Behind a robot's steered rear wheel, this part holds the mudguard and guides the wheel's cable; 50 are made a year. From the wheel's axle and the tyre's inner face, its seat is the level top of a steering pulley, 64 mm up, with two M5 threads 36 mm inboard of the tyre, at 27.5 and 52.5 mm to one side; the 3 mm aluminium mudguard curves over the tyre at 183 mm inside radius and starts 13 mm inboard, and an 8 mm cable must pass at 45°, 40 mm to that same side and 112 up. The guard weighs 0.21 kg and is shaken at 5 g, with mud and water thrown at it, and the part must keep at least 5 mm from the tyre. It turns with the pulley inside a fixed shroud, which stands 6 mm above the seat and leaves a radius of 39 mm free about the steering axis, 40 mm to that same side and 16 inboard of the tyre.

A level seat and an upright plate under a curved guard make one bent piece of sheet. I use 5 mm 5052-H32, which bends and welds well, with an inside radius of 6.5 mm.

The foot is 44 mm wide and has two 5.5 mm holes for the pulley's threads. Its corners lie 38 mm from the steering axis, so they turn 1 mm clear of the shroud. From the bend the plate fans out to about 137 mm, and its top edge follows the guard's 183 mm radius, so the weld runs along a close joint. The plate's outer face stays 10 mm from the tyre.

The load is small: 0.21 x 49 = 10 N, which at the guard's crown, 120 mm above the foot, gives 1.2 N m. On a 44 x 5 mm section that is about 7 MPa. The thickness serves stiffness and the weld rather than strength.

A 22 mm hole takes a slit grommet with a slanting bore. It leads the cable through at 45° and keeps it off the cut edge.

The part in build123d (millimetres):

```python
"""Rear web, the mirror image of the front wheel's.

The origin lies on the wheel's axle at the tyre's inner face; x runs to the side of the threads, y up and z outward.
"""

import math
from build123d import *

X, Y, Z = Vector(1, 0, 0), Vector(0, 1, 0), Vector(0, 0, 1)
CUT = Mode.SUBTRACT
BOTH = (1, -1)
CLEAR = {3: 3.4, 4: 4.5, 5: 5.5, 6: 6.6, 8: 9}
TRAIL = 40
GUARD_R = 183
WEB_T, WEB_FACE, WEB_TOP, WEB_FOOT, WEB_BOLT_X, WEB_CABLE_Y = 5, -10, 75, 22, 12.5, 112
END_FOOT = (64, -36)
WEB_HOLE = 22


def at(point, way=Z):
    """A place whose z points along way: out of the work, for a hole or a screw."""
    return Plane(origin=point, z_dir=way).location


def polar(radius, angle):
    return radius * math.cos(math.radians(angle)), radius * math.sin(math.radians(angle))


def chamfered(points):
    """The corners of a closed outline, each chamfer as its two ends."""
    out = []
    for k, p in enumerate(points):
        if len(p) == 2:
            out.append(p)
            continue
        for q in (points[k - 1], points[(k + 1) % len(points)]):
            share = p[2] / math.dist(p[:2], q[:2])
            out.append((p[0] + (q[0] - p[0]) * share, p[1] + (q[1] - p[1]) * share))
    return out


def outline(points):
    """A face through (x, y) or (x, y, corner radius)."""
    clockwise = sum(a[0] * b[1] - b[0] * a[1] for a, b in zip(points, points[1:] + points[:1])) < 0
    with BuildSketch() as sketch:
        Polygon(*[p[:2] for p in points[::-1 if clockwise else 1]], align=None)
        for x, y, radius in (p for p in points if len(p) == 3):
            fillet(sketch.vertices().sort_by_distance((x, y, 0))[0], radius)
    return sketch.sketch


def sector(radii, half_angle, corner=0):
    """A part of a ring, about +x."""
    with BuildSketch() as sketch:
        Circle(radii[1])
        Circle(radii[0], mode=CUT)
        Polygon((0, 0), *[polar(3 * radii[1], s * half_angle) for s in (-1, 0, 1)], align=None, mode=Mode.INTERSECT)
        if corner:
            fillet(sketch.vertices(), corner)
    return sketch.sketch


def folded(points, thickness, radius):
    """The edge view of bent sheet: points are the sharp corners of one face, and the metal lies to their left."""
    ways = [(Vector(*b) - Vector(*a)).normalized() for a, b in zip(points, points[1:])]
    near, far = [], []
    for p, a, b in zip(points, ways[:1] + ways, ways + ways[-1:]):
        q = Vector(*p) + Z.cross(a + b) * (thickness / (1 + a.dot(b)))
        turn = a.cross(b).Z
        near.append((*p, radius + thickness * (turn > 0)) if abs(turn) > 1e-6 else p)
        far.append((q.X, q.Y, radius + thickness * (turn < 0)) if abs(turn) > 1e-6 else (q.X, q.Y))
    return outline(near + far[::-1])


def prism(sketch, span, axis="z", mode=Mode.ADD):
    """Extrudes a sketch over a span of that axis; along x it is drawn in (y, z), along y in (x, z)."""
    plane, way = {"x": (Plane.YZ, X), "y": (Plane.XZ, Y), "z": (Plane.XY, Z)}[axis]
    extrude(Pos(way * min(span)) * (plane * sketch), amount=abs(span[1] - span[0]), dir=way, mode=mode)


def span(width, middle=0):
    return middle - width / 2, middle + width / 2


def turned(outside, inside=None, places=(Location(),), mode=Mode.ADD):
    inside = inside or [(0, outside[0][1]), (0, outside[-1][1])]
    solid = revolve(Plane.XZ * outline(chamfered(outside + inside[::-1])), Axis.Z, mode=Mode.PRIVATE)
    add([place * solid for place in places], mode=mode)


def tube(radii, zs, places=(Location(),), mode=Mode.ADD):
    turned([(radii[1], z) for z in zs], [(radii[0], z) for z in zs], places, mode)


def drill(d, places, depth, above=0):
    tube((0, d / 2), (-depth, above), places, CUT)


def web_bolts(foot, x=0):
    return [at((x + s * WEB_BOLT_X, foot[0] + WEB_T, foot[1]), Y) for s in BOTH]


def guard_web(foot, x=0):
    seat, bolts = foot
    prism(folded([(seat + 15, WEB_FACE), (seat, WEB_FACE), (seat, bolts - 11)], WEB_T, 1.3 * WEB_T), span(2 * WEB_FOOT, x), "x")
    fan = outline([(x - WEB_FOOT, seat + 15), (x + WEB_FOOT, seat + 15), (WEB_TOP, GUARD_R + 1), (-WEB_TOP, GUARD_R + 1)])
    prism(fan - Rot(0, 0, 90) * sector((GUARD_R, 2 * GUARD_R), 45), (WEB_FACE - WEB_T, WEB_FACE))
    drill(CLEAR[5], web_bolts(foot, x), WEB_T)


def make_front_web():
    with BuildPart() as web:
        guard_web(END_FOOT, -TRAIL)
        drill(WEB_HOLE, [Pos(-TRAIL, WEB_CABLE_Y, WEB_FACE)], WEB_T)
    return web.part


with BuildPart() as web:
    mirror(make_front_web(), Plane.YZ)

result = web.part
```
